Rain must stay out of a drone's avionics bay, yet the two circuit boards must come out through its hatch. The larger board is 120 x 66 mm. This frame lies under the hatch and holds its four M3 screws. Measure forward from the front face of the frame behind the bay. The hatch's opening runs from 4 to 152 mm, and a beam's rear face stands at 156.5 mm. The pod's 1.4 mm skin is curved, with its crown 33 mm above the lowest level allowed for this part, and the hatch continues it. The opening's side edges lie 6 mm above that level, about 72 mm from the centreline. The screws stand 50 mm to each side, at 13 and 143 mm, square to the skin. The seal is foam tape, 3 mm wide and 2 mm high. Suction on the hatch is about 15 N. 50 a year.

The top must follow a double-curved skin and hold inserts and a groove, which suits filament printing at 50 a year. I use PETG, printed on its flat underside without supports.

The frame fills the space from the rear frame to the beam, so both ends can be bonded as well as the skin around the opening. Its window is 122 x 134 mm, and the 120 mm board lifts through it between the screw bosses. The bosses are 12 mm across, with 4 mm holes for melted-in M3 inserts 6 mm long.

The seal's groove runs all round. The tape's bed lies 1.4 mm under the hatch, so 2 mm of foam is squeezed by 30 %.

The screws stand inside the seal, because there is no room for inserts between it and the opening's edge. Water could follow a loose screw, so the heads must stay tight. Tightness alone isn't enough: rain can creep under a bare head, through the hatch and onto the boards. So each screw has an M3 sealing washer under its head, with its rubber face down, which is squeezed against the skin and the shank. The washer is 1.5 mm thick and the insert begins 1.6 mm under the hatch's outside, so an M3 x 8 screw still reaches 4.9 mm into it.

CAD program (FreeCAD, mm):

```python
"""Avionics sill. It runs all round under the hatch, with a groove for the seal.

x: across, from the centreline, y: forward, z: up. The front face of the frame behind the bay lies at y = 50, and the lowest level allowed at z = 684.
"""

import math
import FreeCAD as App
import Part
from FreeCAD import Vector

BOND = 0.1  # glue line between a skin and what it lies on
THICK = 9
POD_FRONT, POD_END, POD_HALF, POD_WALL = 297, -682, 90, 1.4
LEAN = 0.055  # draft at the centre seam
POD = [(POD_END, 57, 551, 620, 634, 700, 0.58, 0.58), (-650, 61, 544, 612, 634, 702, 0.58, 0.58), (-615, 67, 532, 599, 635, 704, 0.58, 0.59),
       (-552, 78, 506, 572, 637, 707, 0.6, 0.6), (-497, 86, 491, 548, 639, 709, 0.62, 0.61), (-440, POD_HALF, 482, 529, 641, 711, 0.65, 0.62),
       (-350, POD_HALF, 478, 526, 643, 711, 0.68, 0.66), (-290, POD_HALF, 478, 526, 645, 710, 0.68, 0.84), (-20, POD_HALF, 478, 526, 645, 710, 0.68, 0.84),
       (60, POD_HALF, 478, 526, 644, 716, 0.68, 0.66), (130, POD_HALF, 478, 526, 643, 717, 0.68, 0.62), (POD_FRONT, POD_HALF, 481, 528, 643, 717, 0.68, 0.62)]
LEDGE_Z = (684, 693)
BAYS = {-1: (100, 289), 1: (54, 202)}
CLEAT_SCREW_X = 50
CLEAT_SCREW_IN = {-1: 7, 1: 9}
INSERT = (4, 6)
SEAL, SEAL_GROOVE, SEAL_HALF, SEAL_IN, SILL_WINDOW = (3, 2), 1.4, 67, 1.5, (61, 61, 195)  # foam tape under the avionics hatch; window: half width and ends
EYES_Y = 211
TANK_FRONT_Y = 50
SIDES = (-1, 1)


def spaced(first, last, count):
    return [first + (last - first) * k / (count - 1) for k in range(count)]


def between(rows, y):
    """The row at y, on curves that pass through the rows and never overshoot them; beyond the rows they run straight on."""
    steps = [b[0] - a[0] for a, b in zip(rows, rows[1:])]
    rates = [[(v - u) / h for u, v in zip(a, b)] for a, b, h in zip(rows, rows[1:], steps)]
    slopes = [rates[0], *([2 * p * q / (p + q) if p * q > 0 else 0 for p, q in zip(a, b)] for a, b in zip(rates, rates[1:])), rates[-1]]
    k = min(max(sum(r[0] <= y for r in rows) - 1, 0), len(steps) - 1)
    share, h = (y - rows[k][0]) / steps[k], steps[k]
    t = min(max(share, 0), 1)
    return [(1 + 2 * t) * (1 - t) ** 2 * a + t * (1 - t) ** 2 * h * p + t * t * (3 - 2 * t) * b + t * t * (t - 1) * h * q + (share - t) * (b - a)
            for a, b, p, q in zip(rows[k], rows[k + 1], slopes[k], slopes[k + 1])]


def station(rows, y, inset=0.0):
    """A section's sizes at y, inset from the outer skin."""
    row, aft, fore = between(rows, y), between(rows, y - 0.5), between(rows, y + 0.5)
    for i, way in ((1, -1), (2, 1), (5, -1)):
        row[i] += way * inset * math.hypot(1, fore[i] - aft[i])
    return row[1:]


def bezier(points):
    curve = Part.BezierCurve()
    curve.setPoles(points)
    return curve.toShape()


def flank(sizes, y, side=1):
    """One side of a section: rounded back, flat side, rounded belly."""
    def at(x, z):
        return Vector(side * x, y, z)

    w, belly, foot, head, back, below, above = sizes
    upper = [(0, back), (above * w, back - LEAN * above * w), (w, head + above * (back - head)), (w, head)]
    lower = [(w, foot), (w, foot - below * (foot - belly)), (below * w, belly + LEAN * below * w), (0, belly)]
    return [bezier([at(*p) for p in upper]), Part.LineSegment(at(w, head), at(w, foot)).toShape(), bezier([at(*p) for p in lower])]


def whole_section(sizes, y):
    """A whole section, standing at y."""
    return Part.Wire([*flank(sizes, y), *reversed(flank(sizes, y, -1))])


def on_pod(x, y):
    """The point on the pod's back, and the way out of the skin there."""
    def level(dx, dy):
        back = flank(station(POD, y + dy), y + dy)[0]
        low, high = 0.0, 1.0
        for _ in range(50):
            middle = (low + high) / 2
            if back.valueAt(middle).x < abs(x + dx):
                low = middle
            else:
                high = middle
        return back.valueAt(low).z

    way = Vector(level(-1, 0) - level(1, 0), level(0, -1) - level(0, 1), 2)
    return Vector(x, y, level(0, 0)), way.normalize()


def pod_length(aft, fore, inset=0.0):
    """Both halves of the pod between two stations."""
    sections = [whole_section(station(POD, y, inset), y) for y in spaced(aft, fore, 4 + round((fore - aft) / 30))]
    return Part.makeLoft(sections, True, False, False, 8)


def hatch_blank(aft, fore, inset=0.0):
    return pod_length(aft - 20, fore + 8, inset)


INSERT_DROP = POD_WALL + 2 * BOND


def window(half, foot, head, radius=14):
    """A block with rounded corners, standing on the ledge's lowest level."""
    block = Part.makeBox(2 * half, head - foot, 50, Vector(-half, foot, LEDGE_Z[0]))
    return block.makeFillet(radius, [e for e in block.Edges if e.BoundBox.ZLength > 1])


def ledge(aft, fore, screws, opening):
    """What a hatch is screwed to, inside the skin"""
    block = Part.makeBox(2 * POD_HALF, fore - aft, 50, Vector(-POD_HALF, aft, LEDGE_Z[0]))
    block = block.common(hatch_blank(aft, fore, POD_WALL + BOND)).cut(opening)
    for point, way in screws:
        block = block.cut(Part.makeCylinder(INSERT[0] / 2, INSERT_DROP + INSERT[1] + 1.5, point, way * -1))
    return block


def seal_bed(depth):
    """A band round the avionics hatch's rim, from a depth under the hatch's inside upwards."""
    aft, fore = BAYS[1][0] + SEAL_IN, BAYS[1][1] - SEAL_IN
    band = window(SEAL_HALF, aft, fore, 8).cut(window(SEAL_HALF - SEAL[0], aft + SEAL[0], fore - SEAL[0], 8 - SEAL[0]))
    return band.cut(hatch_blank(*BAYS[1], POD_WALL + depth))


# M3 x 8, each with a rubber-faced sealing washer under its head
screws = [on_pod(side * CLEAT_SCREW_X, y) for y in (BAYS[1][0] + CLEAT_SCREW_IN[1], BAYS[1][1] - CLEAT_SCREW_IN[1]) for side in SIDES]
opening = window(*SILL_WINDOW, 5)
for point, way in screws:
    centre = point - way * INSERT[1]
    opening = opening.cut(Part.makeCylinder(12 / 2, 52, Vector(centre.x, centre.y, LEDGE_Z[0] - 1)))
opening = opening.removeSplitter()

sill = ledge(TANK_FRONT_Y, EYES_Y - THICK / 2, screws, opening)
sill = sill.cut(seal_bed(SEAL_GROOVE))

result = sill
Part.show(result)
```
